Two bought cast flanges have to sit in line on four threaded rods, but their holes are far too loose for that. Design the piece that centres one rod in one hole.

The datum is the flange face on which your piece rests. The hole is 16 mm in diameter and runs 18 mm deep from that face. On the far side lies a washer or a flat plate, which must not be lifted. An M12 rod passes through the middle. An M12 nut, 18 across flats, tightens down on your piece from the near side, and the rod's shoulder positions assume exactly 2.5 mm between nut and flange.

The worst sideways load is 70 N per rod. The rig stands indoors. One rig has eight of these places and we build five rigs a year, so 40 pieces.

One turned piece does two jobs: it is the nut's washer and it fills the hole. It is 6061-T6. The 70 N put only 0.3 MPa on a spigot of 15.85 × 15 mm; the nut's clamp loads the rim far more. At 20 N m an M12 nut pulls about 20 / (0.2 × 0.012) = 8300 N. On the 82 mm² between the bore's chamfer and the edge of the nut's 16.6 mm bearing face that is 102 MPa, and where the rim bridges the hole's edge it is sheared with 8300 / (π × 15.85 × 2.5) = 67 MPa. The alloy yields at 240 MPa, and in shear at about 140 MPa, so it holds. The 80 N m usual for an 8.8 bolt would put 408 MPa under the nut and crush the rim: tighten the rod's nuts to 20 N m at most.

The spigot is 15.85 mm in diameter and the bore 12.1 mm. Play is then 0.15 mm in the hole and 0.1 mm on the rod, where a bare M12 rod would have 4 mm. The spigot is 15 mm long, so it ends 3 mm short of the flange's far face and can't lift what lies there.

The rim is 24 mm across, wider than the nut, and 2.5 mm thick as the rod's shoulders require. Spigot, rim and bore are cut in one chucking, which keeps them concentric; only the parted end is faced afterwards. Half-millimetre chamfers lead the spigot into the casting and the rod into the bore.

CAD program (FreeCAD, mm):

```python
"""Centring bush. The nut's washer, with a spigot that fills the flange's hole. z = 0 is the flange face on which it rests; the spigot runs toward -z."""

import FreeCAD as App
import Part
from FreeCAD import Vector

LEAD = 0.5  # lead-in chamfer of bores, spigots and shaft ends
UNIT_HOLE = 16
ROD_WASHER_D = 24
ROD_WASHER_T = 2.5
BUSH_D, BUSH_BORE, BUSH_L = UNIT_HOLE - 0.15, 12.1, 15  # centres a rod in a flange's hole


def half_section(points):
    """The half section of a round piece, from its corners (radius, z)."""
    corners = [Vector(r, 0, z) for r, z in points]
    return Part.Face(Part.makePolygon(corners + corners[:1]))


BUSH_PROFILE = [  # from the spigot's end to the rim's face, on which the nut bears
    (BUSH_D / 2 - LEAD, -BUSH_L), (BUSH_D / 2, LEAD - BUSH_L), (BUSH_D / 2, 0), (ROD_WASHER_D / 2, 0), (ROD_WASHER_D / 2, ROD_WASHER_T)]

BORE_PROFILE = [  # from the rim's face to the spigot's end, with a lead-in at each
    (BUSH_BORE / 2 + LEAD, ROD_WASHER_T), (BUSH_BORE / 2, ROD_WASHER_T - LEAD), (BUSH_BORE / 2, LEAD - BUSH_L), (BUSH_BORE / 2 + LEAD, -BUSH_L)]

bush = half_section(BUSH_PROFILE + BORE_PROFILE).revolve(Vector(0, 0, 0), Vector(0, 0, 1), 360)

result = bush
Part.show(result)
```
